A small camera tray tilts between two legs. You are designing the side piece that hangs it from its pivot; the same piece goes on both sides. The datum is the tilt axis.

The tray is a 2 mm plate whose top face lies 29 mm below the axis, with a tab 18 mm wide at each end. At the axis an M3 screw comes in from outside and clamps the bearing's inner ring against your outer face. On one side a crank is held by that screw and another M3, 20 mm below. Nothing but screw tips may show inside, since the camera sits there.

A 2 mm pin must stand 3 mm out of your outer face, 8.5 mm below the axis, to meet the leg's stops. Stay within 42 mm of the axis, for ground clearance.

The camera weighs 0.2 kg, tripled in a hard landing. 4,000 a year.

The screws decide the thickness. No nut may stand inside, so both M3 threads are cut in the plate, and 3 mm of 6061-T6 gives them one diameter of engagement. It also gives the pressed stop pin 3 mm to hold in.

The outline is laser-cut; the round holes are then drilled, and the two for the screws tapped. The head has a 9 mm radius round the pivot. Below it the sides draw in to a waist 10.7 mm wide, as half a camera's weight needs little metal, and flare to a 26 mm foot.

The tray's tab passes through an 18.2 x 2.2 mm slot in the foot and is peened over. The foot leaves 3.9 mm of metal beside the slot and 2.9 mm below it. It ends 34 mm under the axis, and its corners lie 36 mm away, inside the limit. A spare 2 mm hole lies 25.5 mm down.

The outline is symmetrical, so one piece fits either side.

CAD program (FreeCAD, mm):

```python
"""Cheek."""

from math import cos, radians, sin
import FreeCAD as App
import Part
from FreeCAD import Vector

M3 = 3
PIN_D = 2
SHEET = 2
TAB_W, TAB_PLAY = 18, 0.2
STOP_PIN_R = 8.5
CHEEK_T = 3  # one diameter of thread for the pivot screws
CHEEK_HEAD_R, CHEEK_WAIST, CHEEK_FOOT_W, CHEEK_H = 9, (5.5, -16), 26, 34
CRANK_DROP, CHEEK_SPARE_DROP = 20, 25.5
TRAY_DROP = 29


def turned(points, angle):
    """Points of the XY plane, turned about the origin."""
    c, s = cos(radians(angle)), sin(radians(angle))
    return [(x * c - y * s, x * s + y * c) for x, y in points]


neck, foot = turned([(CHEEK_HEAD_R, 0)], -30)[0], CHEEK_FOOT_W / 2

head = Part.Arc(Vector(neck[0], neck[1], 0), Vector(0, CHEEK_HEAD_R, 0), Vector(-neck[0], neck[1], 0))
left_waist, right_waist = [
    Part.Arc(
        Vector(side * neck[0], neck[1], 0),
        Vector(side * CHEEK_WAIST[0], CHEEK_WAIST[1], 0),
        Vector(side * foot, -TRAY_DROP, 0),
    )
    for side in (-1, 1)
]
base = Part.makePolygon([
    Vector(-foot, -TRAY_DROP, 0),
    Vector(-foot, 1 - CHEEK_H, 0),
    Vector(1 - foot, -CHEEK_H, 0),
    Vector(foot - 1, -CHEEK_H, 0),
    Vector(foot, 1 - CHEEK_H, 0),
    Vector(foot, -TRAY_DROP, 0),
])
outline = Part.Wire([head.toShape(), left_waist.toShape()] + base.Edges + [right_waist.toShape()])
cheek = Part.Face(outline).extrude(Vector(0, 0, CHEEK_T))

slot_w, slot_h = TAB_W + TAB_PLAY, SHEET + TAB_PLAY
cuts = [
    Part.makeBox(
        slot_w, slot_h, CHEEK_T + 2,
        Vector(-slot_w / 2, -TRAY_DROP - SHEET / 2 - slot_h / 2, -1),
    )
]
for y in (0, -CRANK_DROP):
    cuts.append(Part.makeCylinder(M3 / 2, CHEEK_T + 2, Vector(0, y, -1)))
for y in (-STOP_PIN_R, -CHEEK_SPARE_DROP):
    cuts.append(Part.makeCylinder(PIN_D / 2, CHEEK_T + 2, Vector(0, y, -1)))

result = cheek.cut(cuts)
Part.show(result)
```
